Please design the lining for the opening in our drone's frame. A tank's lower half drops through it from above and must not catch on the plates; the lining also closes the electronics bay between them.

Heights are from the underside of the lower plate. That plate is 2 mm thick, with an opening of 188.4 x 208.4 mm, corners R54.2. The upper plate lies from 42 to 44 mm; its opening is 189.1 x 209.1 mm, R54.6. The tank measures at most 180 x 200 mm, R50, on the same centre. The upper plate carries a foam strip 3.5 mm wide round its opening, which needs a seat at 41 mm. The lower joint gets sealant. The upper plate must lift off.

Hose grommets start 99 mm to each side of the centre. Expect rinse water and pesticide on the tank side. We need 1,200 a year.

This is a thin closed ring with a seat, a rim and supports, so I mould it in one piece. I chose PBT-GF30 because it hardly swells, as the last paragraph shows. The wall is 2 mm and leaves at least 2 mm round the tank; 0.5° of draft opens it upward, which also leads the tank in.

The outside stands 0.2 mm inside the lower plate's opening, room for sealant. A 2 mm thick ledge at 41 mm carries the foam strip and reaches about 98 mm from the centre, clear of the grommets. Eight ribs, 3 mm deep, stand on the lower plate and run up under the ledge. They set the height and keep the foam from bending the ledge down.

Above the ledge the wall goes on as a kerb to 47 mm, 3 mm over the upper plate, so that the tank can't catch on the plate's edge and splashes from the tank side stay off the joint. Water lying on the plate does run into the 0.2 mm gap round the kerb. Only the squeezed foam keeps it out of the bay, so the strip must be whole each time the plate goes back on.

Plain PA6, which is tougher and lighter, doesn't suit these gaps. From dry to ordinary damp air it takes up nearly 3% of water and grows about 0.6%. Over the ring's 208 mm that is 1.2 mm, or 0.6 mm at each end, where both plates leave 0.2 mm; rinse water swells it further. The wall would bow toward the tank, and the kerb would jam in the upper plate, which must lift off. PBT-GF30 grows less than 0.1% in water, so under 0.1 mm or so at each end, and both gaps stay open. The ring weighs about 110 g in it, some 29 g more than in PA6. Its glass fibres make it shrink unevenly in the mould, so the first mouldings must be tried in both plates and the mould corrected to suit.

The part in build123d (millimetres):

```python
"""Tank guide. Lines the frame's opening and leads the tank in. It is sealed into the belly plate, the lower one; the deck, the upper one, lies on its ledge, round its kerb.
z = 0 is the belly plate's underside; the opening's centre lies at x = 0, y = -64.
Moulded in PBT-GF30: PA6 would swell by more than the 0.2 that both plates leave round it"""

import math
from build123d import *

def tan(degrees):
    return math.tan(math.radians(degrees))


FOAM_GAP = 1
PLATE_T, BAY_H = 2, 40
RIM_H = BAY_H - FOAM_GAP
STRIP_W = 3.5
WELL_Y, WELL_W, WELL_L, WELL_R = -64, 180, 200, 50  # the tank's lower half, where it passes the frame
GUIDE_GAP, GUIDE_WALL, GUIDE_DRAFT, GUIDE_RIB, GUIDE_KERB = 2, 2, 0.5, 3, 3
GUIDE_RIBS = [(0, 0), (0, 40), (90, -30), (90, 30), (180, -40), (180, 0), (270, -30), (270, 30)]  # side, place along it


def rounded(points):
    """A polygon through (x, y) or (x, y, corner radius)."""
    with BuildSketch() as face:
        Polygon(*[point[:2] for point in points], align=None)
        for x, y, radius in [point for point in points if len(point) == 3]:
            fillet(face.vertices().sort_by_distance((x, y, 0))[0], radius)
    return face.sketch


def moved_in(points, by):
    """The corners of an anticlockwise polygon, moved inward; their radii follow."""
    out = []
    for before, here, after in zip(points[-1:] + points[:-1], points, points[1:] + points[:1]):
        a, b = (Vector(here[:2]) - Vector(before[:2])).normalized(), (Vector(after[:2]) - Vector(here[:2])).normalized()
        corner = Vector(here[:2]) + Vector(0, 0, 1).cross(a + b) * (by / (1 + a.dot(b)))
        out.append((corner.X, corner.Y, *[radius - math.copysign(by, a.cross(b).Z) * math.copysign(1, by) for radius in here[2:]]))
    return out


def tapered(outline, low, high, draft):
    """A prism on a polygon, from z = low to high, that leans in by draft; the polygon holds at z = 0."""
    return extrude(Pos(0, 0, low) * rounded(moved_in(outline, low * tan(draft))), high - low, dir=(0, 0, 1), taper=draft)


def well(grown):
    """The outline of the tank's lower half, grown on all sides."""
    return [(x * (WELL_W / 2 + grown), WELL_Y + y * (WELL_L / 2 + grown), WELL_R + grown) for x, y in ((1, -1), (1, 1), (-1, 1), (-1, -1))]


GUIDE_OUT = GUIDE_GAP + GUIDE_WALL
GUIDE_H = BAY_H + 2 * PLATE_T + GUIDE_KERB
GUIDE_LEDGE = PLATE_T + RIM_H
GUIDE_NECK = GUIDE_OUT + GUIDE_LEDGE * tan(GUIDE_DRAFT)  # its outside at the ledge


def guide_room():
    return tapered(well(GUIDE_GAP), 0, GUIDE_H, -GUIDE_DRAFT)


def guide_ribs():
    """Ribs that stand on the belly plate and carry the ledge."""
    reach = {0: WELL_W / 2, 90: WELL_L / 2}
    rib = tapered([(-1.2, -0.7), (GUIDE_RIB, -0.7), (GUIDE_RIB, 0.7), (-1.2, 0.7)], PLATE_T, GUIDE_LEDGE - 1, -GUIDE_DRAFT)
    return [Pos(0, WELL_Y) * Rot(0, 0, side) * Pos(reach[side % 180] + GUIDE_OUT, along) * rib for side, along in GUIDE_RIBS]


GUIDE_BRIM = GUIDE_NECK + 0.2 + STRIP_W

outside, room, ribs = tapered(well(GUIDE_OUT), 0, GUIDE_LEDGE, -GUIDE_DRAFT), guide_room(), guide_ribs()
ledge, kerb = tapered(well(GUIDE_BRIM), -GUIDE_WALL, 0, -GUIDE_DRAFT), tapered(well(GUIDE_NECK), 0, GUIDE_H - GUIDE_LEDGE, GUIDE_DRAFT)
with BuildPart() as guide:
    add(outside)
    with Locations((0, 0, GUIDE_LEDGE)):
        add([ledge, kerb])
    add(ribs)
    add(room, mode=Mode.SUBTRACT)

result = guide.part
```
